- Pivot on one side of a robot's tilting wrist. A fast shaft for the tool drive runs through it on the same axis.
- Datum: the wrist's centre, measured outward along the tilt axis.
- Wrist body: side face at 30.5 mm, with a 33 mm bore going inward and six M3 threads on a 41.5 mm circle.
- Support bearing in the forearm: 50 × 65 × 7, from 34 to 41 mm. It must be pressed on beforehand.
- Fast shaft: 8 mm, up to 6,400 rpm, in two 8 × 16 × 5 bearings. A gear and its shim end at 21 mm; the shaft's collar begins at 42 mm, and a pulley at 44.5 mm. Its belt starts at 44.7 mm and runs off sideways, 10.4 mm to each side of the axis.
- The forearm's 44 N m roll torque is shared with a support 58 mm away.
- Quantity 1,500 a year.

The load on the pivot is about 44 N m / 58 mm = 760 N, small for a 50 mm journal, so 6061-T6 is enough. Turning puts the journal and the fast shaft's bearing seats on one axis.

From the wrist outward, the sleeve has a 32.96 mm spigot that centres it in the body, a 50.01 mm journal for a light press in the support bearing, and a 53 mm rim, 1 mm thick, that the bearing's inner ring meets.

The two small bearings sit at the very ends, in 15.99 mm seats with a 14 mm bore between them. Their middles are 16 mm apart, the most that the 21 mm length allows.

Six M3 heads are sunk 5 mm into the outer face to stay clear of the belt. Their pockets leave only 1.25 mm of wall under the journal. That wall is the weak spot, so the bearing must be pressed on squarely.

CAD program (FreeCAD, mm):

```python
"""Trunnion."""

import math
import FreeCAD as App
import Part
from FreeCAD import Vector


def polar(r, angle):
    return r * math.cos(math.radians(angle)), r * math.sin(math.radians(angle))


def ring(pcd, count, start=0):
    return [polar(pcd / 2, start + 360 * k / count) for k in range(count)]


CLEAR = {3: 3.4, 4: 4.5, 5: 5.5, 6: 6.6, 8: 9, 10: 11}
FIT = 0.04  # play of a pilot, taken off the spigot
PRESS = 0.02  # the small bearings' seats are half of this under the bearing's size, and the journal is half of it over

FORE_Y = 41
WRIST_Y = 30.5
SUPPORT_BEARING = (50, 65, 7)
MITRE_BACK = 20
SHAFT_BEARING = (8, 16, 5)
SLEEVE_Z0 = MITRE_BACK + 1
SLEEVE_Z1 = 42
SHAFT_SEAT = SHAFT_BEARING[1] - PRESS / 2
WRIST_BORE = 33
TRUNNION_SCREWS = ring(41.5, 6, 30)

spigot_r = (WRIST_BORE - FIT) / 2
journal_r = (SUPPORT_BEARING[0] + PRESS / 2) / 2
rim_r = 53 / 2
seat_r = SHAFT_SEAT / 2
bore_r = 14 / 2
seat_low = SLEEVE_Z0 + SHAFT_BEARING[2]
seat_high = SLEEVE_Z1 - SHAFT_BEARING[2]
chamfer = 0.3

# (radius, height) along the outside, upward, with its edges chamfered
outside = [
    (spigot_r - chamfer, SLEEVE_Z0),
    (spigot_r, SLEEVE_Z0 + chamfer),
    (spigot_r, WRIST_Y),
    (journal_r - chamfer, WRIST_Y),
    (journal_r, WRIST_Y + chamfer),
    (journal_r, FORE_Y),
    (rim_r - chamfer, FORE_Y),
    (rim_r, FORE_Y + chamfer),
    (rim_r, SLEEVE_Z1 - chamfer),
    (rim_r - chamfer, SLEEVE_Z1),
]

# and along the inside
inside = [
    (seat_r + chamfer, SLEEVE_Z0),
    (seat_r, SLEEVE_Z0 + chamfer),
    (seat_r, seat_low),
    (bore_r + chamfer, seat_low),
    (bore_r, seat_low + chamfer),
    (bore_r, seat_high - chamfer),
    (bore_r + chamfer, seat_high),
    (seat_r, seat_high),
    (seat_r, SLEEVE_Z1 - chamfer),
    (seat_r + chamfer, SLEEVE_Z1),
]

points = [Vector(r, 0, z) for r, z in outside + inside[::-1]]
profile = Part.Face(Part.makePolygon(points + points[:1]))
piece = profile.revolve(Vector(0, 0, 0), Vector(0, 0, 1), 360)

# flat-bottomed seats for the screw heads, then the clearance holes through their floors
seat_depth = 5
screw_depth = SLEEVE_Z1 - 4.5 - WRIST_Y
seats = [Part.makeCylinder(6 / 2, seat_depth + 1, Vector(x, y, SLEEVE_Z1 - seat_depth)) for x, y in TRUNNION_SCREWS]
screws = [Part.makeCylinder(CLEAR[3] / 2, screw_depth, Vector(x, y, SLEEVE_Z1 - seat_depth - screw_depth)) for x, y in TRUNNION_SCREWS]
piece = piece.cut(seats).cut(screws)

result = piece
Part.show(result)
```
